- Lower half of a drying oven's vacuum chamber, 500 mm wide, 495 mm high and 495 mm deep inside. The upper half meets it at mid-height.
- It works at 180 °C and 200 Pa, and is wiped with water and 70% ethanol.
- Front rim: a silicone gasket is pushed on. Its 4.4 mm groove follows the inside outline, with R40 corners. The door's pane presses there with 25 kN, spread round the whole rim.
- Rear edge: a flat back plate butts on it.
- Outside: stiffening ribs, 410 mm long, cross the floor and stand on the side walls, centred at mid-height. They lie 57, 207 and 357 mm behind the rim and need flat faces.
- Inside: two pointed shelf legs stand on the floor 195 mm either side of the middle, 132 mm behind the rim. Each side wall takes an M5 stud 92 mm behind the rim, 57.5 mm below the joint.
- Atmosphere presses on every wall with 0.101 MPa.
- 1,000 a year; no deep-drawing press.

A U-shaped half needs no drawing: one laser-cut sheet is rolled at two corners, and its edges are welded to the other half and the back plate. It is 304 stainless, which bears heat, water and ethanol.

The wall is 5 mm thick. Without ribs it would fail: as its front edge is free, it would see 0.67 x 0.101 x (500/5)² = 677 MPa, against a yield of about 145 MPa at 180 °C. Across the 150 mm rib pitch it sees 0.101 x 150²/8 over 5²/6, or 68 MPa. The same 5 mm stretches the gasket's groove by 0.6 mm, so the gasket grips.

The corners have an inside radius of 40 mm, eight thicknesses, and a cloth reaches into them. They leave the floor flat over 420 mm, enough for the 410 mm ribs and the shelf legs.

At the rim, 25 kN over about 1,940 x 5 mm is only 2.6 MPa. There the seams are dressed flush and the edges rounded, so that they neither cut the gasket nor let air past it. The sheet is polished, then passivated after welding.

The model, in FreeCAD:

```python
"""Chamber bottom, drawn upside down: the floor's outside lies on z = 0 and the side walls hang from it.

The depth runs along y, with the origin halfway between rim and rear edge; the two ends are alike.
"""

import math

import FreeCAD as App
import Part
from FreeCAD import Vector

ROOM_W, ROOM_H, ROOM_D, ROOM_R, ROOM_T = 500, 495, 495, 40, 5
OUT_X, OUT_Z = ROOM_W / 2 + ROOM_T, ROOM_H / 2 + ROOM_T


def channel(length, w, depth, t, r):
    """A sheet under z = 0, with two flanges along x folded down."""
    y = w / 2 - r - t  # centre of the bends
    z = -r - t

    def point(py, pz):
        return Vector(-length / 2, py, pz)

    def line(a, b):
        return Part.LineSegment(point(*a), point(*b)).toShape()

    def bend(side, radius):
        d = radius * math.sqrt(0.5)
        return Part.Arc(
            point(side * (y + radius), z),
            point(side * (y + d), z + d),
            point(side * y, z + radius),
        ).toShape()

    profile = Part.Wire([
        line((-w / 2, -depth), (-w / 2, z)),
        bend(-1, r + t),
        line((-y, 0), (y, 0)),
        bend(1, r + t),
        line((w / 2, z), (w / 2, -depth)),
        line((w / 2, -depth), (w / 2 - t, -depth)),
        line((w / 2 - t, -depth), (w / 2 - t, z)),
        bend(1, r),
        line((y, -t), (-y, -t)),
        bend(-1, r),
        line((-w / 2 + t, z), (-w / 2 + t, -depth)),
        line((-w / 2 + t, -depth), (-w / 2, -depth)),
    ])
    return Part.Face(profile).extrude(Vector(length, 0, 0))


half = channel(ROOM_D, 2 * OUT_X, OUT_Z, ROOM_T, ROOM_R)
half = half.rotated(Vector(0, 0, 0), Vector(0, 0, 1), 90)

result = half
Part.show(result)
```
